Floor that carries the fuel tank and fuel units of a small unmanned helicopter. Datum: x aft from the masts, y from the centreline.

- Rests on three level beams, 12.7 mm wide, at x = −200, 35 and 170. M4 threads in the beams at x = −200 and 170, y = ±40.
- Frame plates stand on both sides, inner faces at y = ±100.
- Tank: 310 x 190 mm footprint centred at x = −36, 9 kg full. Two 25 mm webbing straps, 1.2 mm thick, go round tank and floor at x = −100 and 70.
- Header tank, pump and valve stand behind it, 0.4 kg together, with M4 threads in their undersides at (142, −77), (142, −23), (142, 18), (142, 72) and (197, ±20). The valve ends at x = 210.
- Hard landings: 3 g.
- Kerosene drips.
- 20 a year.

The floor only has to span beams, so it is a flat 6061-T6 sheet, laser cut, 422 x 190 x 2.28 mm. It is as wide as the tank, which lets the straps run straight down its edges and still clear the frame plates by 3.8 mm. Its tail end reaches x = 214, just past the valve.

Four 60 x 56 mm windows save weight under the tank. They lie clear of both straps. The worst place is across a pair of windows in the 235 mm front span, where 78 mm of sheet is left. At 3 g the tank loads it with 0.85 N/mm: 0.85 × 235² / 8 = 5,900 Nmm, over 68 mm³ is 87 MPa. 6061-T6 yields at about 240.

All screw holes are 4.5 mm, for M4 with play. No bends or threads are needed. After cutting, the lower outer edge is rounded to 1 mm. The straps turn under the floor there, at x = −100 and 70, and a raw laser edge can chafe the webbing through as the helicopter shakes. Four rounded spots, each 35 mm long, would do for the straps, but one run of a rounding cutter round the whole sheet is simpler than filing them.

The model, in FreeCAD:

```python
"""Tank floor."""

import FreeCAD as App
import Part
from FreeCAD import Vector

FLOOR_T = 2.28
CLEAR = {3: 3.4, 4: 4.5, 5: 5.5, 6: 6.6, 8: 9, 10: 11}
FLOOR_SCREW_Y = 40
FRONT_BOW_X = -200
REAR_BOW_X = 35
FLOOR_BEAMS_X = (FRONT_BOW_X, REAR_BOW_X, 170)
FLOOR_X = (-208, 214)
FLOOR_EDGE_R = 1  # the tank's straps turn under this edge, and a square one would chafe them
TANK = (310, 190, 190)
# x, y, length, width, height
HEADER, PUMP, VALVE = (142, -50, 40, 70, 70), (142, 45, 34, 70, 32), (197, 0, 26, 56, 30)


def unit_screws(unit):
    x, y, length, width, height = unit
    if length > width:
        return [(x + s * (length / 2 - 8), y) for s in (1, -1)]
    return [(x, y + s * (width / 2 - 8)) for s in (1, -1)]


def rounded_plate(x, y, length, width, radius, z, height):
    """Plate centred on x, y, with its upright edges rounded."""
    plate = Part.makeBox(length, width, height, Vector(x - length / 2, y - width / 2, z))
    return plate.makeFillet(radius, [e for e in plate.Edges if e.BoundBox.ZLength > height / 2])


FLOOR_SCREWS = [(x, s * FLOOR_SCREW_Y) for x in FLOOR_BEAMS_X[::2] for s in (1, -1)]
FUEL_UNITS = [HEADER, PUMP, VALVE]

floor = rounded_plate(sum(FLOOR_X) / 2, 0, FLOOR_X[1] - FLOOR_X[0], TANK[1], 8, 0, FLOOR_T)
floor = floor.makeFillet(FLOOR_EDGE_R, [e for e in floor.Edges if e.CenterOfMass.z < 0.01])

cutters = [
    rounded_plate(x, y, 60, 56, 10, -1, FLOOR_T + 2)
    for x in (-150, -32)
    for y in (-76 / 2, 76 / 2)
]
for x, y in FLOOR_SCREWS + [p for unit in FUEL_UNITS for p in unit_screws(unit)]:
    cutters.append(Part.makeCylinder(CLEAR[4] / 2, FLOOR_T + 2, Vector(x, y, -1)))

result = floor.cut(cutters)
Part.show(result)
```
